A drone's two battery packs ride in a cage under its hub. This part is the cage's top and hangs it from the airframe. Take the front frame's inner face as y = 0 and the middle as x = 0.

- Two upright frames, each 2 mm thick, with inner faces at y = 0 and 133. Each has a slot 32.4 × 2.1 mm across the middle to locate this part, which will be glued there.
- Four clamps above it take M3 screws at x = ±19 and y = 27.5, 37.5, 106.5 and 116.5. The screw heads are 5.7 mm.
- The packs weigh 1.64 kg together, centred at y = 87.5, and hang from the frames. A hard landing doubles their weight.
- As light as is sensible; 100 a year.

The deck works as a flat beam with the frames at its ends, so a 2 mm phenolic plate, routed in one cut, is enough.

The plate is 47 mm wide and 133 long between the shoulders, which sets the frames' distance. At each end a 30 mm tab passes through the frame's slot and finishes flush. A router leaves a round inside corner at a tab's root, so I cut a round 2.2 mm relief there and the shoulders seat squarely.

At 2 g the rear frame hangs about 21 N on the deck, 16.5 mm beyond the last screws. That is 350 N mm on some 29 mm of width left between the cuts, or 18 MPa. The front frame hangs only 11 N, but 27.5 mm from its nearest screws, where the slot has its full width: 303 N mm on 22.6 mm, or 20 MPa. That end works harder, yet at about a fifth of what phenolic laminate bears in bending.

The width leaves 4.5 mm outside each screw's centre, so the heads sit fully on the plate. A slot of 104 × 18 mm down the middle saves about 5 g.

The model, in OpenSCAD:

```openscad
// Battery deck. The front frame's inner face lies at y = -46 here, so the brief's y is this y plus 46.

$fn = 96;

CLEAR_3 = 3.2;
PLATE_T = 2;
RAIL_X = 30;
HANGER_Y = [-28, 80];
HANGER_T = 6;
RAIL_CLAMP_L = 20;
RAIL_CLAMP_SCREW = [11, 5];
RING_LIP = 1.5;
BATTERY_CLAMP_Y = [for (i = [0, 1]) HANGER_Y[i] + [1, -1][i] * (HANGER_T / 2 + RING_LIP + RAIL_CLAMP_L / 2)];
FRAME_Y = [-47, 88];
// inner faces of the frames
CAGE_FRONT = FRAME_Y[0] + PLATE_T / 2;
CAGE_BACK = FRAME_Y[1] - PLATE_T / 2;
DECK_W = 47;
DECK_TAB = 30;
SLOT_L = 104;
SLOT_W = 18;
eps = 0.01;

CAGE_MIDDLE = (FRAME_Y[0] + FRAME_Y[1]) / 2;
CAGE_L = CAGE_BACK - CAGE_FRONT;

// Screw places of the pair of clamps at y, whose screws lie outside (1) or inside (-1) the rails that they grip.
function clamp_screws(y, outward) = [
    for (s = [-1, 1], d = [-1, 1])
        [s * (RAIL_X + outward * RAIL_CLAMP_SCREW[0]), y + d * RAIL_CLAMP_SCREW[1]]
];

module holes(places, diameter) {
    for (p = places)
        translate(p) circle(d = diameter);
}

// A plate between the two battery frames, with a tab through each.
module tabbed(width, tab) {
    difference() {
        translate([0, CAGE_MIDDLE]) {
            square([width, CAGE_L], center = true);
            square([tab, CAGE_L + 2 * PLATE_T], center = true);
        }
        // reliefs, so that the shoulders seat
        holes([for (s = [-1, 1], y = [CAGE_FRONT, CAGE_BACK]) [s * (tab / 2 + 1), y]], 2.2);
    }
}

module slot(length, width) {
    hull()
        for (s = [-1, 1])
            translate([0, s * (length - width) / 2]) circle(d = width);
}

linear_extrude(PLATE_T)
    difference() {
        tabbed(DECK_W, DECK_TAB);
        for (y = BATTERY_CLAMP_Y)
            holes(clamp_screws(y, -1), CLEAR_3);
        translate([0, CAGE_MIDDLE]) slot(SLOT_L, SLOT_W);
    }
```
